The open front of a square vacuum chamber needs a frame that a flat door plate, 415 mm wide, can seal against. Behind it are the ends of four welded 6061 walls, 375 mm square inside and 405 outside, 19 mm behind the sealing plane. The seal is an FKM O-ring of 481.4 × 3.53 mm. It must stay in place when the door swings open, yet come out for cleaning. Under vacuum the door presses with 15 kN. A tunnel 308 mm square, and 373 wide over its side standoffs, must pass through, and a panel with an opening of 407 mm surrounds the frame. Forty are made each year.

The frame is 6061, so it welds to the walls: 405 mm square, 19 thick, with a 375 mm opening. Welding will warp it, so the seal face and groove are milled afterwards, on the finished chamber.

The groove follows a square of 390 mm with 10 mm corner radii. That is 1,543 mm long and stretches the cord by about 1%. It is 2.7 mm deep, which squeezes the cord 23% by the time the door plate meets metal; the metal then carries the rest of the 15 kN.

Along the sides the groove is a dovetail, 6.2 mm wide at the floor and 3.1 at the mouth, so the cord can't fall out. At the corners it is plain and 7 mm wide. There the cutter gets in and out, and a pick gets under the cord.

The opening's corners are cut across by 8 mm, which widens the land inside the groove's corner from 3 to 8.6 mm.

CAD program (build123d, mm):

```python
"""Chamber flange."""

from functools import cache
from build123d import *

BORE = 375
PLATE = 15
MOUTH_T = 19
FILLET = 8
OUTER = BORE + 2 * PLATE
SEAL_SQUARE = 390
SEAL_R = 10
SEAL_STRAIGHT = SEAL_SQUARE / 2 - SEAL_R
GROOVE_W, GROOVE_DEEP, GROOVE_ANGLE, GROOVE_ENTRY = 6.2, 2.7, 60, 7  # a dovetail; its mouth of 3.1 keeps the cord in
X = Vector(1, 0, 0)
Y = Vector(0, 1, 0)
DOWN = (Align.CENTER, Align.CENTER, Align.MAX)


def toward(point, way, across=None):
    """The place at point whose z runs along way, and whose x along across."""
    return Location(Plane(point, x_dir=across or (Y if abs(way.X) > 0.9 else X), z_dir=way))


def door_seal_ring(section, mode=Mode.ADD):
    """The section, standing on the groove's floor, led round the chamber's mouth on z = 0."""
    with BuildSketch(mode=Mode.PRIVATE) as square:
        RectangleRounded(SEAL_SQUARE, SEAL_SQUARE, SEAL_R)
    sweep(toward((SEAL_SQUARE / 2, SEAL_STRAIGHT, -GROOVE_DEEP), -Y) * section, square.wire(), mode=mode)


@cache
def make_chamber_flange():
    with BuildPart() as flange:
        Box(OUTER, OUTER, MOUTH_T, align=DOWN)
        with BuildSketch() as mouth:
            Rectangle(BORE, BORE)
            chamfer(mouth.vertices(), FILLET)
            fillet(mouth.vertices(), 6)
        extrude(amount=-MOUTH_T, mode=Mode.SUBTRACT)
        with BuildSketch(mode=Mode.PRIVATE) as groove:
            Trapezoid(GROOVE_W, GROOVE_DEEP, GROOVE_ANGLE, align=(Align.CENTER, Align.MIN))
        door_seal_ring(groove.sketch, Mode.SUBTRACT)
        with BuildSketch(mode=Mode.PRIVATE) as corner:
            SlotArc(Edge.make_circle(SEAL_R, Plane((SEAL_STRAIGHT, SEAL_STRAIGHT)), 0, 90), GROOVE_ENTRY)
        with BuildSketch():  # the corners are plain: they let the cutter in and out, and a pick under the cord
            with PolarLocations(0, 4):
                add(corner.sketch)
        extrude(amount=-GROOVE_DEEP, mode=Mode.SUBTRACT)
    return flange.part


result = make_chamber_flange()
```
